- Top of a vehicle's turntable: carries a shelf that simply rests on it.
- Datum: the turntable's axis, on the top face of the ring below.
- Ring: 297 mm across, with a 130 mm bore and eight M8 threads on a 240 mm circle. The first is at 22.5 degrees.
- A camera on the axis looks up through the bore at the shelf. Its lens lies 60 mm below the datum.
- Four rubber pads, 2 mm thick, lie on top between radii of 150 and 262 mm. The shelf may touch only these.
- Load: 230 kg with the shelf, of which 200 kg may lie 150 mm off centre.
- It turns endlessly and must stay inside a 600 mm circle. Light weight counts.
- 200 a year.

Pads that reach a radius of 262 mm call for a disc of 540 mm, which leaves 8 mm of edge outside them and stays inside the 600 mm circle. It is cut by laser from 10 mm 6061 and weighs 5.8 kg. The same disc in steel would weigh 17 kg.

The plate overhangs the ring. Suppose the whole 2.26 kN stood on one pad, 57 mm outside the ring's edge. Over a quarter of that edge the bending stress is 2,260 × 57 / 3,890 = 33 MPa, low for this alloy.

The middle hole is 138 mm across, wider than the ring's bore, but the camera's view widens too on its way up. The bore alone would show it a circle of 130 × 72 / 60 = 156 mm on the shelf; the hole's upper edge trims this to 138 × 72 / 70 = 142 mm. Eight countersunk M8 screws lie flush on the 240 mm circle, inside the pads, where the shelf can't touch them.

CAD program (build123d, mm):

```python
"""Lift plate."""

import math
from build123d import *

def ring(count, circle, start=0):
    """Even places on a bolt circle of that diameter."""
    return [(circle / 2 * math.cos(a), circle / 2 * math.sin(a)) for a in (math.radians(start + 360 * k / count) for k in range(count))]


CLEAR = {3: 3.4, 4: 4.5, 5: 5.5, 6: 6.6, 8: 9}
SINK = 2.24  # ISO 10642 head, in diameters
PLATE_D, PLATE_T, PLATE_SCREWS = 540, 10, ring(8, 240, 22.5)
SLEW_PILOT = 138
UP, DOWN = (Align.CENTER, Align.CENTER, Align.MIN), (Align.CENTER, Align.CENTER, Align.MAX)


def level(z):
    return Plane.XY.offset(z)


def holes(plane, spots, d, depth):
    with Locations(plane), Locations(*spots):
        Cylinder(d / 2, depth, align=DOWN, mode=Mode.SUBTRACT)


def cones(plane, spots, mouth, d):
    with Locations(plane), Locations(*spots):
        Cone(d / 2, mouth / 2, (mouth - d) / 2, align=DOWN, mode=Mode.SUBTRACT)


def countersunk(plane, spots, size, depth, d=None):
    holes(plane, spots, d or CLEAR[size], depth)
    cones(plane, spots, SINK * size, d or CLEAR[size])


with BuildPart() as p:
    Cylinder(PLATE_D / 2, PLATE_T, align=UP)
    Hole(SLEW_PILOT / 2)  # the camera looks through
    countersunk(level(PLATE_T), PLATE_SCREWS, 8, PLATE_T)

result = p.part
```
